This is the floor of a robot's box, which a truck lifts off its cart. Positions in mm: x rearward from the arm's axis, y from the cart's middle.

Welded on top: 40 mm square posts at (-138, ±346), (148, ±346) and (-138, 255). Welded below: two fork pockets, 160 wide and 740 long across the cart, at x = -60 and 360; two 60 mm sleeves at (480, ±220), through which M10 bolts pass.

Levelling bolts M16, which press with up to 1.5 kN each: (-176, ±358), (508, ±358).

Screwed on top:
- M8, control box: (-125, -207), (-125, 133), (197, -300), (197, 186)
- M8, shelf: (390, ±321), (490, ±321)
- M6, clips and earth: (195, 310), (223, 310), (260, 310), (297, 310), (500, -115)

80 a year, indoors.

Five of the screws stand right over the fork pockets, where no nut can be held. So the plate must be thick enough to carry threads itself. In 12 mm the M16 levelling bolts get six turns and the M8 at least seven.

The same thickness suits the load. The rear levelling bolts stand 68 mm behind the pocket's edge, so 1.5 kN bends the plate with 102 N m. On a strip 100 mm wide that is about 43 MPa.

The outline, 728 x 760 mm with 20 mm corners, puts the edges 22 mm outside the levelling bolts and no further, since the plate already weighs about 52 kg.

S235 is laser cut, then drilled and tapped. Only the two hold-down holes are plain, 11 mm for M10. Its outer edges are broken 0.3 mm, because people lean over them to reach the plugs.

The part in CadQuery (millimetres):

```python
"""Skid plate."""

import cadquery as cq

CUT_EDGE = 0.3  # the cart's cut edges are broken where a hand meets them
SKID_FRONT, SKID_LENGTH, SKID_WIDTH, SKID_T = -198, 728, 760, 12
LEVELLER_X = (-176, 508)
LEVELLER_Y = 358
HOLD_DOWN = ((480, -220), (480, 220))
CONTROLLER_X, CONTROLLER_Y = (-112, 337), (-287, 173)  # it slides out behind the front panel; its plugs and rear lugs lie in the open, between box and shelf
CONTROLLER_LUG_X = 197
PLUG_X = (238, 275, 312)
SHELF_X = (350, 530)
SHELF_Y = 290
SHELF_FOOT = 44
LUG = 13
CLIP_Y = 310
CLIP_REACH = 15
EARTH_SPOTS = [(195, 310), (500, -115)]
CLEAR = {3: 3.4, 4: 4.5, 5: 5.5, 6: 6.6, 8: 9, 10: 11, 12: 13, 16: 17.5}

LUG_SPOTS = [(CONTROLLER_X[0] - LUG, y) for y in (CONTROLLER_Y[0] + 80, CONTROLLER_Y[1] - 40)]
LUG_SPOTS += [(CONTROLLER_LUG_X, y) for y in (CONTROLLER_Y[0] - LUG, CONTROLLER_Y[1] + LUG)]
CLIP_SCREWS = [(x - CLIP_REACH, CLIP_Y) for x in PLUG_X]
SHELF_SPOTS = [(x, s * (SHELF_Y + SHELF_FOOT - 13)) for x in (SHELF_X[0] + 40, SHELF_X[1] - 40) for s in (-1, 1)]
LEVELLER_SPOTS = [(x, s * LEVELLER_Y) for x in LEVELLER_X for s in (-1, 1)]

piece = (
    cq.Workplane("XY")
    .box(SKID_LENGTH, SKID_WIDTH, SKID_T, centered=(False, True, False))
    .translate((SKID_FRONT, 0, 0))
    .edges("|Z")
    .fillet(20)
    .faces("<Z or >Z")
    .edges()
    .chamfer(CUT_EDGE)
)

# tapped holes are cut at the thread's nominal diameter
result = (
    piece.faces(">Z")
    .workplane(origin=(0, 0, 0))
    .pushPoints(LEVELLER_SPOTS)
    .hole(16)
    .pushPoints(HOLD_DOWN)
    .hole(CLEAR[10])
    .pushPoints(LUG_SPOTS + SHELF_SPOTS)
    .hole(8)
    .pushPoints(CLIP_SCREWS + EARTH_SPOTS)
    .hole(6)
)
```
